This plate closes the lower end of an outdoor measuring box and carries its electronics and all its cable entries. Positions are (x, y) from the plate's centre, seen from inside the box, in mm.

- Box: a 160 x 120 tube with a 6 wall. M3 threads in its end at (±77, ±40).
- Circuit board: 104 x 64, centred at (-18, 16), on four pillars with M3 studs at ±47 and ±27 from there.
- Six sensor leads and the supply lead, each through an M12 x 1.5 gland, 15 across flats, in a row at y = -35.
- A sealed USB socket, M20 x 1.5, at (56, 8).

Glands and socket go in from outside, and must be tightened with a spanner. A snagged lead may pull with 50 N. Showers come from all sides. The box hangs on a cart that gets shaken; 5 a year.

Every fitting screws directly into the plate, so nobody has to hold nuts inside a small box. That sets the thickness: 5 mm gives an M12 x 1.5 gland just over three turns, ample for a 50 N pull.

The plate is 170 x 120 mm in 5052-H32, 5 mm longer than the box at each end, with 8 mm corners. Four countersunk M3 holes meet the threads in the box. The bare joint would let showers in, so the plate is bedded on the box with a film of non-setting sealant. It can still be taken off, and the film is renewed each time. The pillars' four threads run through to the wet face; their studs are set in medium thread locker, which closes them and holds them against shaking.

The glands stand 21 mm apart. Each hexagon is 17.3 mm over its corners, so 3.7 mm stays free between neighbours. That is too little for the jaw of an open spanner, about 8 mm wide, but a deep 15 mm socket of up to 24 mm outside goes over each gland. It is slit along its side, to pass the lead when the cap nut is tightened. The seven threads then fill the row from x = -63 to 63. The M20 thread sits beside the board, 12 mm from its edge.

The outline is laser-cut. All holes are then drilled and tapped from the outer face, which is also the countersunk one, in one set-up.

The model, in CadQuery:

```python
"""Amplifier floor. Its outer face lies at z = 0 and looks to -z, away from the box.

It is bedded on the box with non-setting sealant, and the pillars' studs are set in medium thread locker.
The glands are tightened with a deep 15 mm socket, slit along its side and at most 24 mm outside.
"""

import cadquery as cq

CLEARANCE = {3: 3.4, 4: 4.5, 5: 5.5, 6: 6.6, 8: 9, 10: 11}
SUNK_HEAD = 2.24
LID = (170, 120, 5)
LID_SCREWS = [(x, y) for x in (-77, 77) for y in (-40, 40)]
AMP_GLANDS = [(21 * k, -35) for k in range(-3, 4)]
USB_AT = (56, 8)
USB_THREAD = 20
BOARD_AT = (-18, 16)
BOARD_HOLES = [(x, y) for x in (-47, 47) for y in (-27, 27)]

CASE_R = 8
PILLARS = [(BOARD_AT[0] + x, BOARD_AT[1] + y) for x, y in BOARD_HOLES]
taps = [(AMP_GLANDS, 12), ([USB_AT], USB_THREAD), (PILLARS, 3)]

t = LID[2]
floor = cq.Workplane("XY").rect(*LID[:2]).extrude(t).edges("|Z").fillet(CASE_R)

for places, m in taps:
    floor = floor.faces(">Z").workplane(origin=(0, 0, t)).pushPoints(places).hole(m)

result = (
    floor.faces("<Z")
    .workplane(origin=(0, 0, 0))
    .pushPoints(LID_SCREWS)
    .cskHole(CLEARANCE[3], SUNK_HEAD * 3, 90)
)
```
